At the fingertip of an air-driven therapy glove, a plastic cap holds the closed end of a bellows. The cap needs a footing on the stretch cloth of the finger's back.

Requirements, with z = 0 on the cloth and x from the cap's rear face:

- The cap is open below. Its room is 12.5 mm long, from the rear face to the inside of the front wall, and 15.3 mm wide.
- Each side wall has a window 5.2 mm long, from z = 1.8 to 3.5, centred at x = 6.15.
- The cap's ribs and rear wall come down to z = 3.4 and need support there. One rib runs along the middle to the front wall.
- The cap's sides can spring outward by 0.5 mm.
- The bellows pushes the cap forward with 12 N at z = 11.5, and pulls it back with 6 N under suction.
- The cloth should still stretch as freely as possible.
- Operators will fit 150,000 a year and shouldn't have to look which end is which.

Since the cap's sides spring, the seat can be stiff: a plain acetal plate, 11.5 x 15.1 mm and 3.4 mm thick, moulded without slides. Its top meets the cap's ribs.

One tooth on each side, 5 mm long, enters a window with 0.1 mm of play and catches 0.5 mm. The teeth also take the push, at about z = 2.4. It tips the cap about the plate's front end, where the long rib stands, 5.7 mm from the middle of the teeth: 12 x (11.5 - 2.4) / 5.7 = 19 N, or just under 10 N a tooth. Over a root of 5 x 1.5 mm that is little more than 1 MPa. A sloped lead-in above each tooth spreads the cap as it is pressed on.

Two rows of four eyes sew the plate to the cloth. The rows run across the finger, 8 mm apart. The stiff plate holds the cloth between them, so these 8 mm can't stretch along the finger; the cloth in front and behind still can. A single row would free them, but would let the plate rock under the push. The thread lies in grooves 0.6 mm deep, clear of the ribs.

The plate is symmetrical. It ends 0.4 mm inside the cap's rear face and 0.6 mm short of the front wall, so the gate's vestige has room at either end.

The part in build123d (millimetres):

```python
"""Cap seat. Its teeth locate the cap. Both ends are set back for the gate, so it is sewn on either way round.
Here x = 0 is the plate's middle, 6.15 from the cap's rear face; z = 0 is on the cloth."""

import math
from build123d import *

BOTTOM = (Align.CENTER, Align.CENTER, Align.MIN)
DRAFT = 1
GATE_BACK = 0.4  # a gated edge is set back so far, which leaves the gate's vestige over 0.5 of room to the next piece
AXIS = 11.5  # the bellows' axis over the cloth
BAND_D = 18
SEAT_T = 3.4
TOOTH_Z, TOOTH_CATCH, TOOTH_LAND, SNAP_PLAY = 1.9, 0.5, 0.4, 0.1  # a seat's teeth: their underside, and how far they catch
EYE_D, EYE_PITCH, GROOVE_W, GROOVE_DEEP = 1.4, 3.2, 2.4, 0.6  # eyes as in a button, in a groove for the thread
CAP_L = 14
CAP_WALL = 1.5
CAP_ROWS, CAP_TOOTH_L = 8, 5  # between the two rows of eyes in its seat


def outline(points):
    """A face through corners (x, y) or (x, y, radius)."""
    with BuildSketch() as sketch:
        turn = sum(a[0] * b[1] - a[1] * b[0] for a, b in zip(points, [*points[1:], points[0]]))
        Polygon(*[tuple(p[:2]) for p in points][:: 1 if turn > 0 else -1], align=None)
        for radius in dict.fromkeys(p[2] for p in points if p[2:]):
            corners = sketch.vertices()
            fillet([min(corners, key=lambda v: math.dist((v.X, v.Y), p[:2])) for p in points if p[2:] == (radius,)], radius)
    return sketch.face()


def lean(height, angle=DRAFT):
    return height * math.tan(math.radians(angle))


def tooth(length):
    """On a seat's side y = 0: a flat underside that catches, and a lead-in of 30 degrees."""
    tip = SNAP_PLAY + TOOTH_CATCH
    with BuildPart() as catch:
        with BuildSketch(Plane.YZ):
            add(outline([(-tip, TOOTH_Z), (tip, TOOTH_Z), (tip, TOOTH_Z + TOOTH_LAND), (-0.05, SEAT_T), (-tip, SEAT_T)]))
        extrude(amount=length / 2, both=True)
    return catch.part


def seat(face, rows, eyes, teeth, tooth_y, catch):
    """Flat on top, and sewn to the flat cloth like a button: nothing stands in the way of needle bar and clamp. Each row of stitches runs across. The plate holds the cloth between the rows, and the cloth stretches beyond them."""
    with BuildPart() as plate:
        extrude(Pos(0, 0, TOOTH_Z) * face, amount=SEAT_T - TOOTH_Z, dir=(0, 0, 1), taper=DRAFT)
        extrude(plate.faces().sort_by(Axis.Z)[0], amount=TOOTH_Z, taper=DRAFT)
        with Locations(*[Pos(x) * Rot(0, 0, turn) * Pos(0, tooth_y) for x in teeth for turn in (0, 180)]):
            add(catch)
        with BuildSketch(Plane.XY.offset(SEAT_T)):
            with Locations(*[(x, 0) for x in rows]):
                SlotCenterToCenter((eyes - 1) * EYE_PITCH, GROOVE_W, rotation=90)
        extrude(amount=-GROOVE_DEEP, mode=Mode.SUBTRACT)
        with Locations(*[(x, 0) for x in rows]):
            with GridLocations(0, EYE_PITCH, 1, eyes):
                Cylinder(EYE_D / 2, SEAT_T, align=BOTTOM, mode=Mode.SUBTRACT)
    return plate.part


CAP_SEAT_L, CAP_SEAT_Y = CAP_L - CAP_WALL - 2 * (SNAP_PLAY + GATE_BACK), BAND_D / 2 - CAP_WALL + lean(AXIS - TOOTH_Z) - SNAP_PLAY

with BuildSketch() as plan:
    RectangleRounded(CAP_SEAT_L, 2 * CAP_SEAT_Y, 0.4)

result = seat(plan.face(), [-CAP_ROWS / 2, CAP_ROWS / 2], 4, [0], CAP_SEAT_Y, tooth(CAP_TOOTH_L))
```
